Three of a toy hexacopter's six rotors turn clockwise, seen from above. This is their propeller: 90,000 a year, plus spares. Heights count from the upper bearing's top face.

- Lift: 0.8 N in hover, for as little power as possible, and about 1.4 N at full throttle. Top speed is 6,000 rpm.
- Nearest foam: 104 mm from the axis.
- A motor cover beside the axis, 13 to 38 mm out, reaches +9.
- Shaft: a steel tube, 2.99 mm outside and 2 mm inside, ending at +11.5. Its last 2 mm has a flat 0.5 mm off the axis. A plain 1.6 mm hole crosses it at +7, square to the flat.
- The shaft needs 0.4 mm of end play. Only the bearing's inner ring, 3.9 mm across, may be touched; the shield round it is set back 0.2 mm.
- Peak torque 22 mN m.
- It will strike grass and walls. The owner changes it with a small screwdriver.

A larger disc needs less power for the same lift, so the diameter is 190 mm, which leaves 9 mm to the foam. Polypropylene bends where a stiffer plastic would snap. The pull of rotation is slight: at 60 m/s tip speed an even blade would see 1.6 MPa.

The two blades are about 27 mm wide at the root and 13 mm at the tip. Their angle falls from 15° to 8°, because the tip moves faster. They thin from 1.4 to 0.9 mm and pass 3 mm above the motor cover.

A long sleeve, 6.9 mm across at the blades and 6.3 mm just above its nose, reaches down the shaft. Its 4.5 mm nose stops 0.4 mm above the bearing, which gives the end play. The bore ends on a shoulder that seats on the shaft's end. A key lies on the shaft's flat, takes the torque and lines up the holes. One 1.4 mm screw crosses the sleeve through a 1.1 mm pilot hole, with a small flat for its head; it carries the lift.

The model, in build123d:

```python
"""Propeller CW. Heights count from the floor that the craft stands on; the upper bearing's top face is at z = 59."""

from build123d import *

GEAR_HUB_Z = 26.5
TOWER_TOP = 59
BEARING_BORE = 3
NOSE_R = 2.25
SHAFT_D = BEARING_BORE - 0.01
SHAFT_L = 44
SHAFT_Z = GEAR_HUB_Z
FLAT_Y = 0.5
FLAT_L = 2
SHAFT_TOP = SHAFT_Z + SHAFT_L
END_FLOAT = 0.4                              # the shaft's end play, between the upper bearing and the nose
PROP_Z, PROP_TOP, PROP_HUB_D = TOWER_TOP + END_FLOAT, 79.9, 6.8
CROSS_Z = 66
CROSS_D = 1.4
CROSS_SEAT = 2.8
CROSS_PILOT = 1.1
ROOT_ROWS = [(0, 8.5, 78.3, -8.5, 78.3, 0.4, 2.2), (6.5, 10, 78.9, -8.5, 76.3, 0.7, 2), (13, 10, 78.8, -12.5, 73.8, 1.1, 1.7), (19.5, 9.5, 78.4, -16.3, 71.4, 1.3, 1.4)]
BLADE_ROWS = [ROOT_ROWS[-1], (57, 8.1, 77.4, -11.3, 73.1, 0.9, 1.1), (95, 6.6, 76.4, -6.3, 74.5, 0.5, 0.9)]
BLADE_EDGE, BLADE_NOSE, TIP_ROUND = 0.8, 0.3, 4


def level(z):
    return Plane.XY.offset(z)


def blade_stations(rows, way):
    """The rows of the blade along +x (way 1) or -x (way -1): x, the edge toward +y, the edge toward -y, camber, thickness."""
    return [(way * r, *[(way * y_lead, z_lead), (way * y_trail, z_trail)][::way], camber, thick) for r, y_lead, z_lead, y_trail, z_trail, camber, thick in rows]


def propeller_spans():
    """Three runs of sections from tip to tip: a blade, the common root, the other blade."""
    return [blade_stations(BLADE_ROWS, -1)[::-1], blade_stations(ROOT_ROWS, -1)[:0:-1] + blade_stations(ROOT_ROWS, 1), blade_stations(BLADE_ROWS, 1)]


def aerofoil(x, left, right, camber, thick):
    """A cambered section with round edges."""
    y, z = (left[0] + right[0]) / 2, (left[1] + right[1]) / 2 + camber
    with BuildSketch() as section:
        with BuildLine():
            upper = ThreePointArc((left[0], left[1] + BLADE_EDGE / 2), (y, z + thick / 2), (right[0], right[1] + BLADE_EDGE / 2))
            lower = ThreePointArc((right[0], right[1] - BLADE_EDGE / 2), (y, z - thick / 2), (left[0], left[1] - BLADE_EDGE / 2))
            ThreePointArc(upper @ 1, (right[0] - BLADE_NOSE, right[1]), lower @ 0)
            ThreePointArc(lower @ 1, (left[0] + BLADE_NOSE, left[1]), upper @ 0)
        make_face()
    return Plane.YZ.offset(x) * section.face()


def cross_hole():
    """The way of the propeller's screw, with a flat for its head."""
    with BuildPart() as hole:
        with Locations((0, 0, CROSS_Z)):
            Cylinder(CROSS_PILOT / 2, PROP_HUB_D + 0.2, rotation=(90, 0, 0))
        with BuildSketch(Plane.XZ.offset(-CROSS_SEAT)):
            with Locations((0, CROSS_Z)):
                Circle(CROSS_D + 0.1)
        extrude(amount=-2)
    return hole.part


def make_propeller_ccw():
    spans, hole = [[aerofoil(*station) for station in span] for span in propeller_spans()], cross_hole()
    tip, lead = BLADE_ROWS[-1][:2]
    with BuildPart() as propeller:
        for sections in spans:
            loft(sections)
        with BuildSketch(level(PROP_Z)):
            with PolarLocations(0, 2), Locations((tip - TIP_ROUND + 0.1, lead - TIP_ROUND + 0.6)):
                Rectangle(TIP_ROUND + 1, TIP_ROUND + 1, align=Align.MIN)
                Circle(TIP_ROUND, mode=Mode.SUBTRACT)
        extrude(amount=PROP_TOP - PROP_Z + 1, mode=Mode.SUBTRACT)
        # The sleeve's nose stands just clear of the upper bearing
        with BuildSketch(Plane.XZ):
            Polygon((0, PROP_Z), (NOSE_R, PROP_Z), (PROP_HUB_D / 2 - 0.25, PROP_Z + 0.8), (PROP_HUB_D / 2 + 0.05, ROOT_ROWS[0][2]), (PROP_HUB_D / 2 - 0.8, PROP_TOP), (0, PROP_TOP), align=None)
        revolve()
        # The bore seats on the shaft's end, and its key lies on the flat: the screw's holes are then in line
        bore = SHAFT_D / 2 + 0.03
        with BuildSketch(Plane.XZ):
            Polygon((0, PROP_Z), (bore + 0.3, PROP_Z), (bore, PROP_Z + 0.4), (bore, SHAFT_TOP), (0.9, SHAFT_TOP), (1, PROP_TOP), (0, PROP_TOP), align=None)
        revolve(mode=Mode.SUBTRACT)
        key_y, key_z = FLAT_Y + 0.05, SHAFT_TOP - FLAT_L + 0.3
        with BuildSketch(Plane.YZ):
            Polygon((key_y, SHAFT_TOP), (key_y, key_z + 0.3), (key_y + 0.3, key_z), (bore + 0.2, key_z), (bore + 0.2, SHAFT_TOP), align=None)
        extrude(amount=bore, both=True)
        add(hole, mode=Mode.SUBTRACT)
    return propeller.part


other_hand = make_propeller_ccw()
with BuildPart() as propeller:
    add(other_hand)
    mirror(about=Plane.YZ, mode=Mode.REPLACE)

result = propeller.part
```
